On a hospital robot's cart, the plastic side panels meet the deck cover at a level seam. A person leaning there must not push the seam open. This part backs it up from inside, once on each side.

Heights are from the floor, lengths along the cart from the arm's axis.
- The seam is at 830 mm. The part must cover it by at least 5 mm above and below.
- Two steel cross bars, 20 mm square and centred at 813 mm, carry the part. Their facing sides are at 200 and 630 mm.
- It stands 1.5 mm behind the panel. About 40 mm of depth is free.
- Under 250 N at mid-length, the panel's edge may move 2 mm in all.
- The frame is welded steel and is coated as a whole.
- Two per cart makes 120 a year.

The panel moves 1.5 mm before it touches, so the part itself may bend only 0.5 mm. It has to weld to steel bars, which points to S235 box tube from stock.

A 40 by 20 by 2 mm tube, laid with its 40 mm side upright, is tall enough to span the seam and still sit on the bars. It is sawn square to 430 mm, the clear distance between them, and needs no holes.

Pushed across its 20 mm depth as a simple beam, it bends 250 × 430³ / (48 × 210,000 × 14,400) = 0.14 mm. The edge then moves 1.6 mm in all. Stress is about 19 MPa. Its welded ends make it stiffer still.

CAD program (build123d, mm):

```python
"""Top ledge. Drawn on end: z runs along the tube, from its end at the 200 mm bar, and x across its upright 40 mm side.
In the cart its middle line lies level, 818 mm above the floor."""

from build123d import *

BAR = 20
PANEL_BARS = [(190, 813), (640, 813), (640, 275), (190, 275), (190, 355)]  # x, z; the panels are screwed to the first three
LEDGE = (40, 20, 2)


def slab(long, wide, start, end, r=0, at=(0, 0), plane=Plane.XY, mode=Mode.ADD):
    """A rectangle with corners of radius r, extruded from start to end."""
    with BuildSketch(plane.offset(start)) as sketch:
        with Locations(at):
            RectangleRounded(long, wide, r) if r else Rectangle(long, wide)
    extrude(sketch.sketch, end - start, dir=plane.z_dir, mode=mode)


def pocket(*sizes, **where):
    slab(*sizes, **where, mode=Mode.SUBTRACT)


long = PANEL_BARS[1][0] - PANEL_BARS[0][0] - BAR

wide, deep, wall = LEDGE
with BuildPart() as piece:
    slab(wide, deep, 0, long, wall + 1)
    pocket(wide - 2 * wall, deep - 2 * wall, 0, long, 1)

result = piece.part
```
